The two jaws of a small gripper hang from M3 screws that turn in 3.2 mm holes in a 3 mm plate. With so short a guide the screws lean and the fingers droop. Add a part under the plate that keeps the droop to about 2 degrees.

Take the midpoint between the two screws as datum. The screws stand 8.5 mm to each side. The plate's nose above ends 4.5 mm ahead of them and is 26 mm wide; do not project beyond it. Behind, the ends of other screws start 16.8 mm from the datum. The jaws turn 3.2 mm below the plate and must not rub. The load in the jaws is 36 g. 3,000 a year, with no tooling.

Droop is the play divided by the guided length. With 0.2 mm of play in 3 mm, a screw can lean 3.8 degrees. A second 3 mm layer, if it stays put, makes it 0.2 / 6, or 1.9 degrees, and leaves 0.2 mm above the jaws. A jaw that leans so far needs more: its screw tips on the edge of its 5.5 mm head, and at this part's back edge, 8.5 mm behind the screw, the jaw rises (2.75 + 8.5) x 0.2 / 6, or 0.38 mm. The jaws' designer is therefore asked to hang them 3.5 mm below the plate, by backing their screws out 0.6 of a turn. That leaves 0.5 mm, less a thin coat of glue.

So the part is a small rectangle of 3 mm acrylic, laser-cut, with two 3.2 mm holes 17 mm apart. The jaw screws alone would not hold it in place. Both fingers point forward, so their weight leans both screws the same way and a loose part shifts with them: the lean can pass 1.9 degrees, towards the old 3.8, until the jaws rub on it. It is therefore glued to the plate above with a thin coat of epoxy, kept out of the holes, with 3.2 mm pins through both pairs of holes while it sets. The droop is then to be tested.

It matches the nose's 26 mm width and front edge, which puts 4.5 mm from each hole's centre to the front and side. It is 13 mm deep and ends 8.5 mm behind the screws, well clear of the other screw ends. The corners have 3 mm radii.

CAD program (CadQuery, mm):

```python
"""Backing plate, glued under the gripper's plate with the holes of both in line."""

import cadquery as cq

T = 3
M3 = 3
PIVOT_PLAY = 0.2
PIVOT = M3 + PIVOT_PLAY
GRIP_R = 3
GRIP_NOSE = 1.5 * M3
JAW_X = 8.5
BACKING_L = 13
NOSE_W = 2 * (JAW_X + GRIP_NOSE)

result = (
    cq.Workplane("XY")
    .center(0, BACKING_L / 2 - GRIP_NOSE)
    .rect(NOSE_W, BACKING_L)
    .extrude(T)
    .edges("|Z")
    .fillet(GRIP_R)
    .cut(
        cq.Workplane("XY")
        .pushPoints([(-JAW_X, 0), (JAW_X, 0)])
        .circle(PIVOT / 2)
        .extrude(T)
    )
)
```
